In a pool robot's flooded wheel drive, this gear carries torque from the motor's pinion to an equal pinion on a layshaft.

Datum: the gear's axis; z = 0 is its inner face, toward the motor.

- Both pinions: 14 teeth, module 2, 20°, profile shift +0.3, 8 mm wide, 60 mm from the axis. They stand 151° apart.
- It runs on a fixed plastic stub, 13.9 to 14.1 mm across.
- Walls at z −0.3 and z 8.3 keep it in place. They are rings round the stub, 18 and 19 mm across.
- Peak pinion torque 1 N m; idler speed 35 rpm.
- It is already on its stub when it slides, inner face first, into the motor's pinion, where the fitter can't see it.
- Chlorinated water with fine sand, no grease. 40,000 a year, two in each robot.

The centres settle the teeth: 2 × 60 / 2 − 14 = 46. A shift of −0.3 matches the pinions' +0.3 and keeps 60 mm exact.

Acetal runs wet and ungreased on plastic, and moulds with its teeth finished. At peak each mesh carries 1 / 0.014 = 71 N. On an 8 mm face that is about 12 N/mm² at the tooth root. Along the 20° line of action that is 71 / cos 20° = 76 N, and the two forces add up to at most some 150 N on the stub, or 150 / (14 · 8) = 1.3 N/mm², low enough at 35 rpm. The bore is 14.3 mm.

A solid disc would sink and warp as it cools, so rim and hub are joined by a 2.5 mm web in the middle plane, with six 16 mm holes.

The teeth are bevelled by about 1 mm at the inner face, which leaves less of their ends to strike the hidden pinion, but doesn't lead them into its gaps. Below the bevel, flat tooth ends can still meet over 1.6 mm; the fitter then turns the layshaft a little until the teeth slip in. The gate sits on a small lug beside the hub. Its scar then stays off the face that runs against the wall.

The part in build123d (millimetres):

```python
"""Idler."""

import math
from build123d import *

def tan(angle):
    return math.tan(math.radians(angle))


def polar(r, angle, about=(0, 0)):
    return about[0] + r * math.cos(math.radians(angle)), about[1] + r * math.sin(math.radians(angle))


WALL = 2.5
DRAFT = 0.6
SIDES = (1, -1)
MODULE = 2
IDLER_Z = 46
GEAR_W = 8
SHIFT = 0.3
BACKLASH = 0.15
IDLER_GATE = 12.5
IDLER_STUB = 14


def outline(points, radius=0):
    """A flat face with these corners, rounded."""
    face = Face(Wire.make_polygon(points))
    face = face if face.normal_at().Z > 0 else Face(Wire.make_polygon(points[::-1]))
    return face.fillet_2d(radius, face.vertices()) if radius else face


def oblong(x0, x1, y0, y1, radius=0):
    return outline([(x0, y0), (x1, y0), (x1, y1), (x0, y1)], radius)


def prism(face, z0, z1, draft=0.0):
    """A face drawn from z0 to z1; it narrows on the way by the draft."""
    face = Pos(0, 0, z0) * (face if (face.normal_at().Z > 0) == (z1 > z0) else -face)
    return Solid.extrude_taper(face, (0, 0, z1 - z0), draft) if draft else Solid.extrude(face, (0, 0, z1 - z0))


def post(d, z0, z1, draft=DRAFT):
    """A round post or hole, d across at z0; it narrows toward z1 by the draft."""
    base, high = Plane((0, 0, z0), (1, 0, 0), (0, 0, z1 - z0)), abs(z1 - z0)
    return Solid.make_cone(d / 2, d / 2 - high * tan(draft), high, base) if draft else Solid.make_cylinder(d / 2, high, base)


def tube(outside, inside, z0, z1, draft=DRAFT):
    """A round wall that thins toward z1."""
    return post(outside, z0, z1, draft) - post(inside, z0, z1, -draft)


def gear(teeth, shift, thinner, tip=1.0, root=1.25):
    """A 20 degree involute wheel with a tooth on +x."""
    pitch = MODULE * teeth / 2
    base, top, foot = pitch * math.cos(math.radians(20)), pitch + MODULE * (tip + shift), pitch - MODULE * (root - shift)
    roll = lambda r: math.degrees(math.tan(a := math.acos(min(base / r, 1))) - a)
    half = lambda r: math.degrees((MODULE * (math.pi / 2 + 2 * shift * tan(20)) - thinner) / 2 / pitch) + roll(pitch) - roll(r)
    low = max(base, foot)
    flank, edges = [low, (low + top) / 2, top], []
    for k in range(teeth):
        at = lambda r, way, n=k: polar(r, n * 360 / teeth + way * half(r))
        edges += [Edge.make_three_point_arc(*(at(r, way) for r in flank)) for way in SIDES]
        edges += [Edge.make_line(at(top, -1), at(top, 1)), Edge.make_line(at(foot, 1), at(foot, -1, k + 1))]
        edges += [Edge.make_line(at(foot, way), at(low, way)) for way in SIDES if foot < low]
    face = Face(Wire(edges))
    return face if face.normal_at().Z > 0 else -face


inside = MODULE * (IDLER_Z - 2.5 - 2 * SHIFT) - 7
with BuildPart() as idler:
    add(prism(gear(IDLER_Z, -SHIFT, BACKLASH), 0, GEAR_W))
    add(post(MODULE * (IDLER_Z - 1), 0, GEAR_W + 1, -65), mode=Mode.INTERSECT)  # bevels the teeth's ends, which meet the motor's pinion unseen
    add([tube(inside, IDLER_STUB + 6, (GEAR_W - WALL) / 2, 0, -DRAFT), tube(inside, IDLER_STUB + 6, (GEAR_W + WALL) / 2, GEAR_W, -DRAFT)], mode=Mode.SUBTRACT)
    add(prism(oblong(IDLER_STUB / 2 + 2, IDLER_GATE + 1.5, -WALL / 2, WALL / 2), GEAR_W, GEAR_W / 2, -DRAFT))  # takes the gate, clear of the hub's running face
    with PolarLocations(24, 6):
        add(post(16, 0, GEAR_W, 0), mode=Mode.SUBTRACT)
    add(post(IDLER_STUB + 0.3, 0, GEAR_W, 0), mode=Mode.SUBTRACT)

result = idler.part
```
